- Holds the foot of a gun carousel's centre post under the turning disc.
- Datum: the underside of the disc, on the axis. The disc is 6 mm aluminium with a 31 mm centre hole.
- Disc screws: four countersunk M6 × 16 from above, at radius 70, 90° apart.
- Post: a 30 mm round foot that comes down through the disc to the datum and is screwed onto an M12 stud. The stud is a hexagon bolt put in from below, with a head 7.5 mm high.
- Room: inside a bearing bore of 180 mm, and 20 mm down to a fixed plate, bolt head included. That plate has a 30 mm hole on the axis, under the bolt head.
- Load: a 150 N sideways push on the post, 955 mm above the datum.
- Turns slowly in a dry room.
- Yearly need: 300.

The push makes 150 × 0.955 = 143 N m at a foot only 30 mm wide. Thin aluminium should not take that at its centre hole, so a steel plate spreads it to four screws at radius 70.

Thickness comes from the height available: 20 mm less the 7.5 mm bolt head leaves 12.5 mm, and I use 12 mm plate. Plate and head can run over size by about the 0.5 mm that is left, but the 30 mm hole below then gives the head room. The 12 mm plate gives the M12 bolt a thread as long as its diameter and the M6 screws 10 mm of engagement. Half of the moment goes to each side of the foot. Even if a strip no wider than the foot took it, 71.6 N m on 30 × 12² / 6 = 720 mm³, bending would be about 100 MPa, against a yield strength of 235 MPa.

The outside is 170 mm, 5 mm clear of the bearing all round. It is laser-cut from S235, drilled and tapped M12 in the middle and M6 at the four holes, and zinc plated. The 5 mm tapping holes for M6 are too narrow to laser well in 12 mm plate. The post tightens straight down on its flat face.

CAD program (FreeCAD, mm):

```python
"""Post flange. The bolt is locked in its middle, and stands up through the disc as a stud.

z = 0 is the flange's lower face; the datum, the underside of the disc, is at z = 12.
"""

import math

import FreeCAD as App
import Part
from FreeCAD import Vector

FLANGE_D, FLANGE_T, FLANGE_R = 170, 12, 70  # under the disc, for the post

flange = Part.makeCylinder(FLANGE_D / 2, FLANGE_T)
holes = [Part.makeCylinder(12 / 2, FLANGE_T + 2, Vector(0, 0, -1))]
for angle in (45, 135, 225, 315):
    a = math.radians(angle)
    pos = Vector(FLANGE_R * math.cos(a), FLANGE_R * math.sin(a), -1)
    holes.append(Part.makeCylinder(6 / 2, FLANGE_T + 2, pos))

result = flange.cut(holes)
Part.show(result)
```
